A tall table clock needs ballast low in its wooden base so that a knock doesn't tip it. The ballast goes up into a blind round pocket, 48 mm across and 29 mm deep, open at the underside, and is glued to the pocket's roof. Felt closes the pocket afterwards, so nothing may stand below the underside. We need at least 280 g. The only load is its own weight, on the glue, whenever somebody lifts the clock. It is never seen, but it sits in wood in a living room and must not rust or stain. Please plan for 5,000 a year.

The pocket holds 52 cm³, so 280 g needs a density above 5.3 g/cm³ even if it is filled completely. That rules out aluminium and stone. Cast iron does it cheaply in a plain shape, and the surface can stay as it leaves the sand.

The slug is 46 mm across at its lower end and 28 mm high, which leaves 1 mm at the sides and 1 mm above the felt for casting tolerance and glue. At 45 cm³ it weighs about 320 g. Its side tapers by 1.5° so that the pattern draws, with the narrow end upward in the pocket. A 2 mm radius on the upper edge helps it in. A dip in paint stops rust.

CAD program (FreeCAD, mm):

```python
"""Weight."""

import FreeCAD as App
import Part
from FreeCAD import Vector
from math import radians, tan

WEIGHT_D = 46
WEIGHT_H = 28
WEIGHT_DRAFT, WEIGHT_EDGE = 1.5, 2

weight = Part.makeCone(
    WEIGHT_D / 2,
    WEIGHT_D / 2 - WEIGHT_H * tan(radians(WEIGHT_DRAFT)),
    WEIGHT_H,
)
top_edges = [
    e
    for e in weight.Edges
    if isinstance(e.Curve, Part.Circle)
    and abs(e.Curve.Center.z - WEIGHT_H) < 1e-6
]
result = weight.makeFillet(WEIGHT_EDGE, top_edges)
Part.show(result)
```
